Users change a pump's oil store from below every few years. This part is its container and also closes the vacuum.

Heights are up from the sealing face in the pump's base. That face lies in a recess 60 mm across and 6.5 deep, and nothing may stand below the base, screw heads of 2.2 mm included. A 36 mm bore goes up from it to 12.8, with a 2 mm O-ring in its mouth, seat 41.2 mm across. Four M4 screw holes lie on a 50 mm circle at 45° to the X axis.

It holds three felt rings, 31 mm outside and 3 thick, and a 1 mm wick between them, 3 ml of oil in all; the stack begins at 1.5. A spinning nut, 6 mm across, reaches down the middle to 4.5. The felts must not fall out in handling. The O-ring tends to stick. 4,000 a year.

One turned piece of 6061-T6 serves as cup and cover, so there is no joint for oil to leak through. Cup and sealing face are cut in one chucking.

The flange is 59 mm across and 4 mm thick. That leaves 2.5 mm of the recess, which hides the 2.2 mm screw heads. The atmosphere presses it onto its seat, so four M4 screws are enough.

The cup is 35.9 mm outside and 31 inside. Its floor at 1.5 leaves 3 mm under the spinning nut. At the top a lip narrows the mouth to 29.5 mm; the soft felts squeeze past it and stay in. The cup ends at 12.3, short of the bore's end, with a long chamfer to pass the O-ring.

For a stuck seal there are two M4 threaded holes between the screw holes. Two of the cap's own screws, driven into them, push against the base and jack it out.

The model, in build123d:

```python
"""Cartridge cap. Z = 0 is the flange's outer face, 4 mm below the sealing face.

CAP_Z, CUP_FLOOR and CUP_TOP count from the pump's base, 6.5 mm below the sealing face.
"""

from math import cos, radians, sin
from build123d import *

CAP_D, CAP_T, CAP_Z, CAP_PCD, CUP_D, CUP_ID, CUP_MOUTH, CUP_FLOOR, CUP_LIP = 59, 4, 2.5, 50, 36, 31, 29.5, 8, 0.8
FELT_T = 3
WICK_T = 1
CUP_TOP = CUP_FLOOR + 3 * FELT_T + WICK_T + CUP_LIP


def polar(r, angle):
    return r * cos(radians(angle)), r * sin(radians(angle))


CAP_SCREWS = [polar(CAP_PCD / 2, 45 + 90 * k) for k in range(4)]
CAP_JACKS = [polar(CAP_PCD / 2, 180 * k) for k in range(2)]


def turned(*profiles):
    """A solid of revolution about Z through (radius, z) points."""
    with BuildPart() as p:
        with BuildSketch(Plane.XZ):
            Polygon(*[q for profile in profiles for q in profile], align=None)
        revolve(axis=Axis.Z)
    return p.part.solid()


CAP_OUT = [(CUP_D / 2 - 0.6, CUP_TOP - CAP_Z), (CUP_D / 2 - 0.05, CUP_TOP - CAP_Z - 1), (CUP_D / 2 - 0.05, CAP_T), (CAP_D / 2, CAP_T), (CAP_D / 2, 0)]
CAP_IN = [(r, z - CAP_Z) for r, z in ((CUP_MOUTH / 2, CUP_TOP), (CUP_MOUTH / 2, CUP_TOP - CUP_LIP), (CUP_ID / 2, CUP_TOP - CUP_LIP), (CUP_ID / 2, CUP_FLOOR), (0, CUP_FLOOR))]

with BuildPart() as p:
    add(turned(CAP_OUT, [(0, 0)], CAP_IN[::-1]))
    with Locations(*CAP_SCREWS):
        Hole(4.5 / 2)
    with Locations(*CAP_JACKS):  # M4: two of its screws jack it out
        Hole(4 / 2)

result = p.part
```
